Background: a crawler's drive motor lies in a sealed tube under water. This part closes the tube's rear end and lets the motor's cable out. Depths count from the tube's end, positive outward.

- Tube: 70 outside, bored to 62 for 12 at its end.
- Four M5 tie rods outside the tube, at ±29, ±29 from its axis, pull the part on.
- Cable gland: M12 × 1.5, 12 of thread, hexagon 19 across flats, sealing on a flat outer face; 18 off the axis.
- A spare turn of the motor's lead, 44 across, lies between -17 and -8.
- The case wall leaves 38 on one side of the axis.
- Outside pressure 0.2 MPa, brackish water.
- Make 24 a year.

The gland, not the pressure, sets the thickness. It needs 12 mm of thread, so the wall runs from -2 to 10. At 0.2 MPa over the 62 bore that wall sees about 2 MPa.

A 61.95 spigot, 10 long, carries a radial O-ring in a groove of 58 root diameter. This seal does not depend on how hard the tie rods are pulled. The spigot is hollowed to 52, which makes room for the lead's spare turn and leaves 3 under the groove.

The part is turned from 6061 bar, and its 96 flange is then milled to a 75 square. The square's corners reach the tie rods, while its flats stay 0.5 inside the 38 available. The four rod holes of 5.5 lie outside the seal. The outer face is plain and flat for the gland.

CAD program (FreeCAD, mm):

```python
"""Motor cap."""

import FreeCAD as App
import Part
from FreeCAD import Vector

CLEAR = {3: 3.4, 4: 4.5, 5: 5.5, 6: 6.6, 8: 9, 12: 13}
SLIP = 0.05  # clearance of a spigot, off the shaft
LEAD = 0.5  # lead-in chamfer
RADIAL_GROOVE_W = 3.15
RADIAL_GLAND = 2
SQUARE_W = 75
SQUARE_D = 96
ROD_AT = 29
COLLAR_L = 10
CAN_SEAT_D = 62
CAN_CAP_T = 10
CAN_PORT = 18
GEARHEAD_D = 52


def corners_of(x, y):
    return [(i * x, j * y) for i in (-1, 1) for j in (-1, 1)]


def half_section(corners):
    points = [Vector(d / 2, 0, z) for d, z in corners]
    return Part.Face(Part.makePolygon(points + points[:1]))


def groove(d, root, z, width):
    """Four corners of a groove, met on the way up along z."""
    return [(d, z), (root, z), (root, z + width), (d, z + width)]


def ring_groove(bore, z):
    """The groove of a radial O-ring, on the spigot for that bore."""
    return groove(bore - SLIP, bore - 2 * RADIAL_GLAND, z - RADIAL_GROOVE_W / 2, RADIAL_GROOVE_W)


RODS = corners_of(ROD_AT, ROD_AT)
MOTOR_CAP_FLOOR = -2
MOTOR_CAP = [
    (0, MOTOR_CAP_FLOOR), (GEARHEAD_D, MOTOR_CAP_FLOOR), (GEARHEAD_D, -COLLAR_L),
    (CAN_SEAT_D - SLIP - 2 * LEAD, -COLLAR_L), (CAN_SEAT_D - SLIP, -COLLAR_L + LEAD),
    *ring_groove(CAN_SEAT_D, -COLLAR_L / 2),
    (CAN_SEAT_D - SLIP, 0), (SQUARE_D, 0), (SQUARE_D, CAN_CAP_T), (0, CAN_CAP_T)]

cap = half_section(MOTOR_CAP).revolve(Vector(0, 0, 0), Vector(0, 0, 1), 360)
cap = cap.common(Part.makeBox(SQUARE_W, SQUARE_W, 2 * SQUARE_W, Vector(-SQUARE_W / 2, -SQUARE_W / 2, -SQUARE_W)))

holes = [Part.makeCylinder(CLEAR[5] / 2, CAN_CAP_T, Vector(x, y, 0)) for x, y in RODS]
holes.append(Part.makeCylinder(12 / 2, CAN_CAP_T - MOTOR_CAP_FLOOR, Vector(CAN_PORT, 0, MOTOR_CAP_FLOOR)))

result = cap.cut(holes).removeSplitter()
Part.show(result)
```
